The wheel arm of a robot vacuum swings through 22° on this pin, which goes in from the outboard side of an ABS housing and must stay there by itself among dust and damp. Measured from the floor of the inboard seat, which has a 2.5 mm hole in it for driving the pin out, that seat is 4.02 mm in bore and 3.9 mm deep; the arm's eye runs from 4.5 to 26.7 mm, with a 4.15 mm bore over its first 3 mm, a 5.15 mm bore over its last 3 mm and a taper from 4.8 to 5.15 mm between; the open outboard seat runs from 27.2 to 34 mm, with a bore of 5.02 mm, −0.05/+0.025. Lifting the robot by its wheel puts up to 200 N across the pin, and 200,000 are needed a year.

The two bores of the eye call for a stepped pin: 4 mm up to 21.9 mm, a 1 mm cone, then 5 mm. The 5 mm part begins before the eye's outboard land, so each land runs on a full cylinder.

If the inboard land took all 200 N, about 4 mm from the middle of its seat, the bending stress would be 200 x 4 / (π x 4³ / 32) = 127 MPa. Drawn 304 stainless carries that and does not rust. At this volume the pin is cold headed from wire, with no turning.

The pin is 34 mm long, so its tip stops on the seat's floor with its end flush outboard. The last 6 mm carry a fine rolled knurl of 5.05 mm mean diameter, drawn plain. Its crests, at 5.15 mm, still bite in the widest seat of 5.045 mm. A 0.5 mm chamfer on the tip finds the inboard seat, and leaves a 3 mm end face, which the 2.5 mm hole in the floor can't let through.

The part in FreeCAD (millimetres):

```python
"""Pivot pin."""

import FreeCAD as App
import Part
from FreeCAD import Vector

LEAD_IN = 0.3
PIVOT_D = (5, 4)  # outboard and inboard: the pin steps down, so that the arm's eye can be moulded with a straight land at each end
PIVOT_STEP_Y = 22.4
PIVOT_Y = (-1.5, 33.5)
PIVOT_L = 34  # its tip stops on the floor of the inboard seat
PIVOT_KNURL = (5.05, 6)  # mean diameter and length of a fine diamond knurl, whose crests, at 5.15, bed into the outboard seat; drawn plain


def turned(points):
    """A section (radius, z), revolved about an upright axis."""
    corners = [Vector(r, 0, z) for r, z in points]
    section = Part.Face(Part.makePolygon(corners + corners[:1]))
    return section.revolve(Vector(0, 0, 0), Vector(0, 0, 1), 360)


def pivot_section():
    (r, tip), knurl, length = (d / 2 for d in PIVOT_D), PIVOT_KNURL[0] / 2, PIVOT_L
    step = length - (PIVOT_Y[1] - PIVOT_STEP_Y)
    return [(0, 0), (tip - 0.5, 0), (tip, 0.5), (tip, step - 2 * (r - tip)), (r, step), (r, length - PIVOT_KNURL[1] - LEAD_IN), (knurl, length - PIVOT_KNURL[1]),
            (knurl, length - LEAD_IN), (knurl - LEAD_IN, length), (0, length)]


result = turned(pivot_section())
Part.show(result)
```
